To free a tray from its instrument, the user presses a sprung latch through the tray's side wall with one finger; design the piece that the finger touches. Count from the outer face of the latch's flange, which is 1.5 mm thick and has a reamed 3 mm hole. At rest that face lies against the inside of the wall, 1.5 mm thick, with an 11 mm hole on the same axis. Behind the flange a coil spring, 4 mm inside and 5 mm outside, pushes back with up to 4.9 N and needs centring. The latch lets go after 1.2 mm and stops at 2 mm. The piece must never work loose, and gloved hands press it many times a day. 200 a year.

A round head on a round stem is quickest to turn from bar, and stainless 303 machines well and stands gloves and wiping.

The head is 10 mm across, with 0.5 mm of clearance all round in the wall's hole. At 2 mm thick it stands 0.5 mm proud at rest, so a finger finds it. When the latch lets go it is 0.7 mm below the surface, which a fingertip can follow. A 0.5 mm chamfer takes the sharp rim off.

The stem is 3.03 mm, pressed into the 3 mm hole with 0.03 mm of interference, so no screw or glue can work loose; the finger's push also drives the head against the flange. It is 4 mm long: 1.5 fill the flange and 2.5 stand inside the spring, with about 0.5 mm of play round them, and centre it. A small chamfer at the end starts the press fit.

The model, in CadQuery:

```python
"""Latch button. Its stem is pressed through the latch's flange, and centres the spring."""

import cadquery as cq

RELEASE_D = 10
RELEASE_T = 2
RELEASE_STEM_D = 3
RELEASE_STEM = 4
LEAD_IN, PIN_LEAD_IN = 0.5, 0.3
RELEASE_GRIP = 0.03


def turned(*profile):
    """A body of revolution about Z from (radius, z) corners."""
    return cq.Workplane("XZ").polyline(profile).close().revolve(360, (0, 0), (0, 1))


stem, head = (RELEASE_STEM_D + RELEASE_GRIP) / 2, RELEASE_D / 2
button = turned((0, -RELEASE_STEM), (stem - PIN_LEAD_IN, -RELEASE_STEM), (stem, PIN_LEAD_IN - RELEASE_STEM), (stem, 0), (head, 0),
                (head, RELEASE_T - LEAD_IN), (head - LEAD_IN, RELEASE_T), (0, RELEASE_T))

result = button
```
